The link joins a crank in the robot's calf to its heel and moves the foot. It shows, so it should look good. We need 2,000 a year.

Its ends are two ball joints, 169.2 apart, each with an outer race 14 across and 4.5 wide that has to be held in the link. It pushes and pulls with up to 1.4 kN at the corner of the ankle's travel.

A drive housing, 56 across, stands in the link's plane. Seen from the upper ball its axis lies about 70 down the line between the balls and 19 behind it. At the corner of travel it is only 10.7 behind the line, near the middle. The link must pass in front. There is 4.5 mm free on each side of the link's middle plane.

A straight link would run through the housing, whose radius is 28. So the link bows forward by 25. At the corner of travel that leaves 10.7 + 25 − 4.5 − 28 = 3.2 mm at most, which I'll check on the first robot.

The bow costs strength. 1,400 N at 25 mm is 35,000 N mm on a section 9 wide and 6 thick; with its edges chamfered that gives about 480 MPa, and the direct pull adds 27. Quenched and tempered 42CrMo4 carries this, as it yields above 700.

But the bow also gives, and that decides the material. A bar of 7075-T6, 11 wide with a bow of 24, is strong enough, but it has only 1.2 mm to the housing and straightens by about 2.1 mm in the middle at the full pull. It strikes the housing: it is 0.9 mm short. Of the steel link's 3.2 mm the pull takes 1.5, which leaves 1.7 mm.

I mill it from plate that is already quenched and tempered, and bore both eyes in one set-up, which keeps their distance. Each eye is 19 across. The race is pressed into a 13.98 seat and stops on a lip of 12.8, so it lies in the middle of the thickness. In aluminium the seat would be 13.96, but steel squeezes the races harder. Large radii lead the bar into the eyes. It is painted orange, with the seats masked. It weighs about 78 g, where the aluminium one would weigh 33.

The model, in build123d:

```python
"""Long link, of quenched and tempered 42CrMo4."""

from build123d import *

LEAD = 0.4
LONG_LINK = (169.2, 25)
LINK_T, LINK_W, LINK_EYE = 6, 9, 9.5
BALL_RACE = 14
BALL_WIDTH = 4.5
BALL_SEAT, BALL_LIP = BALL_RACE - 0.02, 12.8
CUT = Mode.SUBTRACT
X = (1, 0, 0)
Y = (0, 1, 0)


def along(at, way, x_dir=None):
    """The plane at a point whose normal is way."""
    return Plane(at, x_dir=x_dir or (Y if abs(way[0]) > 0.9 else X), z_dir=way)


def turned(profile, plane=Plane.XY):
    """The solid of a closed (radius, height) profile about the plane's normal."""
    rim = Wire.make_polygon([(r, 0, z) for r, z in profile])
    return Solid.revolve(Face(rim), 360, Axis.Z).moved(plane.location)


def drill(tool, plane, points):
    """Cuts the tool from the piece in hand at these points of a plane, whose normal points out of the metal."""
    add([tool.moved(plane.location * Pos(*p)) for p in points], mode=CUT)


def seat(d, depth, through=None, length=0):
    """A bore with a lead-in, going down from z = 0, and a narrower hole on through its floor."""
    floor = [(through / 2, -depth), (through / 2, -length), (0, -length)] if through else [(0, -depth)]
    return turned([(0, 0), (d / 2 + LEAD, 0), (d / 2, -LEAD), (d / 2, -depth), *floor])


def level(z, way=1):
    return along((0, 0, z), (0, 0, way))


def make_link(length, bow):
    """From the crank's ball at the origin to the heel's on x, bowed toward +y."""
    with BuildPart() as link:
        with BuildSketch(Plane.XY.offset(-LINK_T / 2)) as shape:
            SlotArc(Edge.make_three_point_arc((0, 0), (length / 2, bow), (length, 0)), LINK_W)
            with Locations(Rot(0, 0, 180), Pos(length, 0)):  # each circle starts at its outer end, clear of the fillets
                Circle(LINK_EYE)
            fillet([v for v in shape.vertices() if 3 < v.X < length - 3 or abs(v.Y) > 1], 8)
        extrude(amount=LINK_T)
        chamfer(link.edges().filter_by(lambda e: abs(abs(e.center().Z) - LINK_T / 2) < 1e-3), 1)
        drill(seat(BALL_SEAT, (LINK_T + BALL_WIDTH) / 2, BALL_LIP, LINK_T), level(LINK_T / 2), [(0, 0), (length, 0)])
    return link.part


result = make_link(*LONG_LINK)
```
